When one of our breaker's poles opens, the last contact to part draws the arc. Design the stationary half of that contact, one in each of three poles, 9,000 a year.

Datum: the flat front face of a copper block, and on it the point that the moving tip touches. The block reaches 17 above that point and is 60 wide. The moving tip is 8 wide and 10 high, slightly crowned, and touches at 3 mm in front of the face.

Round your part lies a steel arc runner, 3 thick, on the same face. Its window is 16.2 wide and ends 7.1 above the point. The arc must pass from your part to the runner without a step. The main contact's silver strip ends 16 below the point.

The worst duty is breaking 80 kA at 690 V. The part must conduct into the copper and survive the heat of joining.

Copper would burn away and weld here, and silver would cost more and erode faster. Tungsten-copper stands the arc's foot and still conducts. It can't be cast, so the tip is pressed from powder and sintered to its final shape.

That favours a plain block: 16 wide, 14 high and 3 thick, with 1 mm corners. It fills the runner's window with 0.1 on each side and above. At 3 thick its face is flush with the runner, so the arc finds no edge to hang on as it moves up.

The moving tip, 8 x 10, lands with 4 to spare at each side and 2 above and below. The lower edge stays 9 clear of the silver strip. The whole back, 16 x 14, is brazed to the copper, which gives the current and the heat a wide way out. Erosion at 80 kA is to be tested.

CAD program (FreeCAD, mm):

```python
"""Fixed arcing tip. Brazed to the copper block and flush with the runner, which takes the arc over."""

import FreeCAD as App
import Part
from FreeCAD import Vector

RUNNER_T = 3
ARCING_PAD = (16, 14)

wide, high = ARCING_PAD
piece = Part.makeBox(wide, RUNNER_T, high, Vector(-wide / 2, -RUNNER_T, -high / 2))
corners = [e for e in piece.Edges if e.BoundBox.YLength > RUNNER_T / 2]
piece = piece.makeFillet(1, corners)

result = piece
Part.show(result)
```
